In a toaster's bun warmer, this part turns a 34 mm downward push on a knob into the folding of two wire hoops; positions are from the toaster's centre at worktop level. It runs on a vertical 4 mm rod at x 0, y 147, and drives two 2.2 mm crank pins, lying along y from 157 to 166, from x ±39.3, z 167.7 (hoops up) to x ±11.7, z 141.7 (hoops down). The knob's socket takes a 1.5 x 8 mm tongue centred at z 130 and ending at y 170, where a hand may press 30 N at y 185; a 12 mm wide leaf spring needs a seat at y 139 with 2.5 mm rivets at z 83.5 and 91, the shell's underside is at z 181, and 150,000 slides are made yearly.

All the interfaces can be bent out of one sheet, so I stamp the slide from 1.5 mm galvanised DX51D in a progressive die.

Two ears with 4.2 mm holes ride the rod. They span 57.5 mm, which keeps the tilt from 0.2 mm of play small.

The upper end steps out to a cam plate at y 162, across both pins. While the slide falls 34 mm, each pin falls 26 mm and moves 27.6 mm inward. Each slot therefore rises 8 mm toward the middle. It is 2.4 mm wide and runs 1.5 mm past both pin positions, so the pins never act as stops.

The knob's arm is folded out of the plate, deep at its root and 8 mm high beyond. At 30 N its stress is about 30 x 27 / (1.5 x 8² / 6) = 51 MPa. A small tooth under its tip catches in the socket.

The lower ear continues into a 12 mm wide web, which is the leaf spring's seat.

The part in FreeCAD (millimetres):

```python
"""Warmer slide."""

import FreeCAD as App
import Part
from FreeCAD import Vector
from math import cos, radians, sin, tan

SIDES = (-1, 1)
TOP = 183
HOOP_D = 2.2
HOOP_LEAN = 26.5
PIVOT_X = 4.5
PIVOT_Z = 177
CRANK = 36
CRANK_DROP = 15
CAM_Y = 162
WARMER_STROKE = 34
WARMER_ARM_Z = 130
WEB_Y = 139
LEAF_W = 12
LEAF_RIVET_Z = (83.5, 91)
ROD_Y = 147
ROD_D = 4
ARM_T = 1.5
ARM_H = 8
ARM_END = 170
BARB_Y = (ARM_END - 5, ARM_END - 1.5)
BARB_H = 0.4
SLIDER_Y = -153
SWING = 90 - HOOP_LEAN


def section(t, *corners):
    """A bent sheet seen end on. The corners lie on one face, the metal to their left; the bends' inside radius is t."""
    points = [Vector(x, y, 0) for x, y in corners]
    normals = [Vector(a.y - b.y, b.x - a.x, 0).normalize() for a, b in zip(points, points[1:])]
    near, far = [], []
    for p, m, n in zip(points, normals[:1] + normals, normals + normals[-1:]):
        turn = m.cross(n).z
        bend = abs(turn) > 1e-6
        q = p + (m + n) * (t / (1 + m.dot(n)))
        near.append((p.x, p.y, bend * t * (1 + (turn > 0))))
        far.append((q.x, q.y, bend * t * (1 + (turn < 0))))
    return near + far[::-1]


def span(middle, width):
    return middle - width / 2, middle + width / 2


def prism(corners, plane, a, b):
    """Extrudes an outline on the XY, XZ or YZ plane from a to b along the third axis.

    The corners are (u, v), or (u, v, radius) where they are round.
    """
    x, y, z = Vector(1, 0, 0), Vector(0, 1, 0), Vector(0, 0, 1)
    across, up, way = {"XY": (x, y, z), "XZ": (x, z, y), "YZ": (y, z, x)}[plane]
    points = [across * c[0] + up * c[1] + way * a for c in corners]
    turns = []
    for i, (c, p) in enumerate(zip(corners, points)):
        r = c[2] if len(c) > 2 else 0
        if r:
            u = (points[i - 1] - p).normalize()
            v = (points[(i + 1) % len(points)] - p).normalize()
            half = u.getAngle(v) / 2
            start, end = p + u * (r / tan(half)), p + v * (r / tan(half))
            middle = p + (u + v).normalize() * (r / sin(half) - r)
            turns.append((start, middle, end))
        else:
            turns.append((p,))
    edges = []
    for last, turn in zip(turns[-1:] + turns, turns):
        edges.append(Part.LineSegment(last[-1], turn[0]).toShape())
        if len(turn) == 3:
            edges.append(Part.Arc(*turn).toShape())
    return Part.Face(Part.Wire(edges)).extrude(way * (b - a))


def arm(z):
    """A lever's arm, bent out of its slide: deep at the root, with a tooth that catches in the handle."""
    t, y, (under, over) = ARM_T, -SLIDER_Y, span(z, ARM_H)
    root = prism(section(t, (-t / 2, y + 3.5), (-t / 2, y), (8, y)), "XY", under - 9, over + 5)
    side = [(y + 3.5, under - 9), (y + 3.5, over + 5), (y + 5.4, over, 1), (ARM_END, over), (ARM_END, under),
            (BARB_Y[1], under), (BARB_Y[0], under - BARB_H), (BARB_Y[0], under), (y + 5.4, under, 1)]
    return root.fuse(prism(side, "YZ", *span(0, t)))


def crank_pin(k, drop):
    """Where the crank pin of the hoop on side k stands."""
    return Vector(k * (PIVOT_X + CRANK * cos(radians(drop))), CAM_Y, PIVOT_Z - CRANK * sin(radians(drop)))


CAM_SLOTS = [(crank_pin(k, CRANK_DROP), crank_pin(k, CRANK_DROP + SWING) + Vector(0, 0, WARMER_STROKE)) for k in SIDES]

t, y, low, top, jog = ARM_T, -SLIDER_Y, 101.5, 156, 161.5
window = span(WARMER_ARM_Z - 2, 26)  # the arm is bent out of this
cam = [(45, jog + t, 1), (45, jog + 9, 2), (14, TOP - 3, 5)]

slide = prism([(-LEAF_W / 2, low + t), (12, low + t, 2), (23, top - 20, 5), (23, jog - 2 * t), (9, jog - 2 * t), (9, top - t, 1), (-4.5, top - t), (-4.5, window[1], 1),
               (2 * t, window[1], 1), (2 * t, window[0], 1), (-LEAF_W / 2, window[0], 1)], "XZ", y, y + t)
# lower ear and the detent spring's seat
slide = slide.fuse(prism(section(t, (y, low + 5), (y, low), (WEB_Y, low), (WEB_Y, LEAF_RIVET_Z[0] - 5)), "YZ", *span(0, LEAF_W)))
slide = slide.fuse(prism(section(t, (ROD_Y - 4.5, top), (y, top), (y, top - 5)), "YZ", -4.5, 4.5))
slide = slide.fuse(prism(section(t, (CAM_Y, jog + 5), (CAM_Y, jog), (y, jog), (y, jog - 5)), "YZ", 9, 23))
slide = slide.fuse(prism(cam + [(-u, v, r) for u, v, r in cam[::-1]], "XZ", CAM_Y, CAM_Y + t))

# slanted, greased slots turn the cranks
for a, b in CAM_SLOTS:
    run = (b - a).normalize()
    a, b = a - run * 1.5, b + run * 1.5
    r = (HOOP_D + 0.2) / 2
    side = run.cross(Vector(0, 1, 0)) * r
    slot = Part.Wire([
        Part.LineSegment(a + side, b + side).toShape(),
        Part.Arc(b + side, b + run * r, b - side).toShape(),
        Part.LineSegment(b - side, a - side).toShape(),
        Part.Arc(a - side, a - run * r, a + side).toShape(),
    ])
    slide = slide.cut(Part.Face(slot).extrude(Vector(0, t, 0)))

slide = slide.fuse(arm(WARMER_ARM_Z))
slide = slide.cut(Part.makeCylinder((ROD_D + 0.2) / 2, 200, Vector(0, ROD_Y, 0)))
for z in LEAF_RIVET_Z:
    slide = slide.cut(Part.makeCylinder(2.6 / 2, 6, Vector(0, WEB_Y - 3, z), Vector(0, 1, 0)))

result = slide.removeSplitter()
Part.show(result)
```
